The odometer arm of a pipe tool swings through 50° on this pin, all day, in seawater and grit. The arm and the bracket round it are both 316, bored 5 mm. The bracket's two lugs are 4 mm thick with outer faces 28.2 mm apart. Between them the arm has two cheeks, 2.2 mm thick and next to the lugs, with its spring on a bush in the middle. Spring and wheel together load the pin with about 60 N. It mustn't creep out in the pipe, yet the fitter must draw it on deck without a press. Keep its overall length under 40 mm. Ten a year.

Strength isn't the issue: 60 N in double shear on a 5 mm pin is under 2 MPa. Wear is. Soft 316 turning on 316 tends to gall, so the pin is Nitronic 60 (UNS S21800), which resists galling against 316 and stands seawater about as well as 316 does. It is used annealed: turned and ground to 4.97 mm, with no hardening. That gives 0.03 mm of play in the 5 mm bores.

Hardened 420 stainless would resist the grit better, but it won't do in seawater. With some 13% chromium and no molybdenum it pits, worst of all in tight bores in 316, and its rust can seize it there, so that the fitter couldn't draw it without a press. Nitronic 60 is softer than hardened 420, so look for wear from the grit whenever the pin is out.

A press fit would need a press to undo, and a head would hold one end only. Both ends instead have a groove for an E-clip, 0.8 mm wide with a 4 mm root. The grooves start 0.15 mm outside the lugs, so the clips don't rub hard on them. A land of 1.2 mm beyond each groove keeps its edge from breaking out. That makes the pin 32.5 mm long, the same at both ends, so it can't be fitted the wrong way round.

The model, in build123d:

```python
"""Hinge pin, of annealed Nitronic 60 (UNS S21800)."""

from build123d import *

RUNNING = 0.03
CLIP_ROOT = 4
CLIP_GROOVE = 0.8
CLIP_LAND = 1.2
CLIP_PLAY = 0.15
HINGE_PIN = 5
LUG_T = 4
ARM_W = 20
BRACKET_W = ARM_W + 0.2 + 2 * LUG_T


def corners(profile):
    """A profile of (diameter, z) or (diameter, z, chamfer) as plain (radius, z) corners."""
    plain, out = [Vector(p[0] / 2, p[1]) for p in profile], []
    for k, (given, here) in enumerate(zip(profile, plain)):
        near = (plain[k - 1], plain[(k + 1) % len(plain)])
        out += [here + (n - here).normalized() * given[2] for n in near] if len(given) > 2 else [here]
    return [(p.X, p.Y) for p in out]


def half_section(profile):
    """The face that is revolved about z."""
    return Face(Wire.make_polygon([(r, 0, z) for r, z in corners(profile)]))


def pin_profile(d, span):
    """A pin that passes through so much, with a groove for an E-clip at each end."""
    z = span / 2 + CLIP_PLAY
    end = [(d, z), (CLIP_ROOT, z), (CLIP_ROOT, z + CLIP_GROOVE), (d, z + CLIP_GROOVE), (d, z + CLIP_GROOVE + CLIP_LAND, 0.3), (0, z + CLIP_GROOVE + CLIP_LAND)]
    return [*[(a, -z, *chamfered) for a, z, *chamfered in end[::-1]], *end]


with BuildPart() as pin:
    revolve(half_section(pin_profile(HINGE_PIN - RUNNING, BRACKET_W)), Axis.Z)

result = pin.part
```
